Ten cables leave the right side, seen from the front, of a drone's power hood and must be sealed there against hosing and pesticide. Their far ends have plugs or lugs already, and the hood has to lift off without disturbing them.

The hood's side has a notch, open below: 127.4 mm wide at the foot, 121.7 at the top and 62.2 high. The seal stands on a foam strip at the level of the notch's foot, and is glued to it. From the middle of the foot (aft, up):
- four supply leads of 6.2 mm at 10, 24, 42 and 56, all 28.4 up
- cables of 3.5 mm at (-55, 44.4), (38, 41.4) and (-26, 53.4)
- cables of 3 mm at (-43, 42.4) and (-31, 42.4)
- one cable of 6 mm at (-46, 54.4)

The hood's wall is 2.5 mm thick. 2,000 a year.

The notch tapers, so I use it as a wedge. The seal is a rubber slab of the same shape but about 1.2 mm larger on both sides and at the top: 130 mm wide at the foot, 124 at the top and 63.4 high. As the hood comes down, the notch squeezes the slab together and so closes it round every cable. When the hood lifts, the glue on the foam holds the slab back, and the cables stay where they are.

Ten holes have the size of their cables. Plugs and lugs don't pass through them, so each cable is laid in through a knife cut from the edge, which the wedge presses shut; the cuts are made at fitting.

The slab is 6 mm thick, more than twice the hood's wall, so that it stands upright by itself and the wall can't miss it. EPDM bears water, weather and diluted pesticide. The oily solvents in some concentrates swell it, so a spill of these must be rinsed off at once. The outline is flat, so a water jet cuts it from sheet with all its holes, and no mould is needed for 2,000 a year. A die would be quicker, but holes of 3 and 3.5 mm are too narrow to punch cleanly through 6 mm of rubber.

CAD program (OpenSCAD, mm):

```openscad
// Cable seal R. x runs through its thickness, y aft and z up; the middle of its foot is at (0, 183, 520.6).

$fn = 96;

REAR_Z = 544;
BOX_H = 50;
FOAM_GAP = 1.6;
DECK_TOP = REAR_Z - BOX_H / 2;
SEAL_T = 6;
SEAL_TOP = 584;
SEAL_R = 2;
BUS_Y = [232, 200];
BUS_Z = 540;
BUS_T = 5;
BUS_LUG_Y = 7;

HOOD_RIM = DECK_TOP + FOAM_GAP;
SIDE_SEAL = [[118, HOOD_RIM], [248, HOOD_RIM], [245, SEAL_TOP], [121, SEAL_TOP]];

// Diameter and place of each cable in the seal
SEAL_HOLES = [
    // plus and minus, front and rear
    for (y = BUS_Y, t = [-1, 1]) [6.2, [y + t * BUS_LUG_Y, BUS_Z + BUS_T + 4]],
    [3.5, [128, 565]],  // signal front
    [3, [140, 563]],    // cell front
    [3, [152, 563]],    // cell rear
    [3.5, [221, 562]],  // signal rear
    [6, [137, 575]],    // branch
    [3.5, [157, 574]],  // sensor
];

// The outline in y and z, with round corners at the top and sharp ones at the foot
module side_seal() {
    hull() {
        offset(r = SEAL_R) offset(delta = -SEAL_R) polygon(SIDE_SEAL);
        polygon([SIDE_SEAL[0], SIDE_SEAL[1], [183, SEAL_TOP - SEAL_R]]);
    }
}

// Each cable goes in through a knife cut from the edge, which the hood's wedge closes. Without the cuts
module cable_seal() {
    rotate([90, 0, 90])
        linear_extrude(height = SEAL_T, center = true)
            difference() {
                side_seal();
                for (hole = SEAL_HOLES)
                    translate(hole[1]) circle(d = hole[0]);
            }
}

cable_seal();
```
